The rear wall of a 300 mm long electronics box stands between a floor and a lid 144 mm apart, holds both, and lets out the warm air of circuits that draw 84 W, while fingers stay away from mains parts; cool air enters low in one end of the box. Measured from the middle of its foot, four M4 floor screws arrive at 40 and 120 mm either side, 0.5 mm inwards, and three M6 lid screws at 0 and 100 mm either side; two end panels meet its inside with full-height tongues 4 mm thick, centred 143 mm either side and reaching 2.9 mm into it. A 6 mm stop-button lead leaves through an M12 x 1.5 cable gland, 108 mm towards the switch end and 19 mm up. Fifty boxes a year don't pay for a mould.

Screws enter this wall edge-on, and the largest is M6. A 10 mm phenolic sheet leaves 2 mm either side of it, insulates, and can be routed without tooling.

- Two grooves, 4.2 mm wide and 3 mm deep, run the full height. The end panels drop in and need no screws.
- Eleven slots of 5 x 36 mm at 14 mm pitch give about 1,900 mm² for the air. They are centred 100 mm up, well above the inlet, so warm air rises out. A finger doesn't pass 5 mm.
- The middle slot lies under the middle lid screw. That hole ends 7 mm above it, so the slots can't go much higher.
- The gland screws straight into a tapped M12 hole.

The edge holes are drilled and tapped in a jig: 17 mm of thread for the lid, 12 mm for the floor.

The model, in build123d:

```python
"""Rear wall. Lies on its outer face, with the middle of its foot on x = 0, y = 0 and the switch end towards +x."""

from build123d import *

DOWN = (Align.CENTER, Align.CENTER, Align.MAX)
PITCH = {2: 0.4, 2.5: 0.45, 3: 0.5, 4: 0.7, 5: 0.8, 6: 1.0}
TAP_DRILL = {2: 1.6, 2.5: 2.05, 3: 2.5, 4: 3.3, 5: 4.2, 6: 5.0}
RUN_OUT = 2  # pitches of drilled hole under a blind thread
SHEET = 10  # the phenolic sheet of wall, floor and lid
BOX_L = 300
BOX_H = 165
FOOT_H = 3.5
FOOT_RECESS = (12.5, 2.5)
FLOOR_AT = FOOT_H - FOOT_RECESS[1]
FLOOR_TOP = FLOOR_AT + SHEET
WALL_H = BOX_H - SHEET - FLOOR_TOP
LID_SCREWS, LID_TAP = (-100, 0, 100), 17
FLOOR_SCREWS, FLOOR_SCREW_IN, FLOOR_TAP = (-120, -40, 40, 120), 0.5, 12
PANEL_X = BOX_L / 2 - 5
PANEL_PLAY = 0.2
PANEL_TONGUE_T = 4
GROOVE_W, GROOVE_DEPTH, GROOVE_X = PANEL_TONGUE_T + PANEL_PLAY, 3, PANEL_X - PANEL_TONGUE_T / 2
VENT_W, VENT_L = 5, 36
WALL_VENTS = [(14 * k, 100) for k in range(-5, 6)]
STOP_LEAD_AT = (108, 19)
GLAND_D = 12


def facing(way, points):
    """Hole mouths at the points, on a face that looks that way."""
    return Locations(*[Plane(origin=point, z_dir=way).location for point in points])


def bore(d, depth):
    Cylinder(d / 2, depth, align=DOWN, mode=Mode.SUBTRACT)


def tapped(m, depth):
    bore(m, depth)
    bore(TAP_DRILL[m], depth + RUN_OUT * PITCH[m])


vents = WALL_VENTS
glands = [STOP_LEAD_AT]

with BuildPart() as wall:
    with BuildSketch():
        Rectangle(BOX_L, WALL_H, align=(Align.CENTER, Align.MIN))
        if vents:
            with Locations(*vents):
                SlotOverall(VENT_L, VENT_W, rotation=90, mode=Mode.SUBTRACT)
        if glands:
            with Locations(*glands):
                Circle(GLAND_D / 2, mode=Mode.SUBTRACT)
    extrude(amount=SHEET)
    with Locations((-GROOVE_X, WALL_H / 2, SHEET), (GROOVE_X, WALL_H / 2, SHEET)):
        Box(GROOVE_W, WALL_H, GROOVE_DEPTH, align=DOWN, mode=Mode.SUBTRACT)
    with facing((0, 1, 0), [(x, WALL_H, SHEET / 2) for x in LID_SCREWS]):
        tapped(6, LID_TAP)
    with facing((0, -1, 0), [(x, 0, SHEET / 2 + FLOOR_SCREW_IN) for x in FLOOR_SCREWS]):
        tapped(4, FLOOR_TAP)

result = wall.part
```
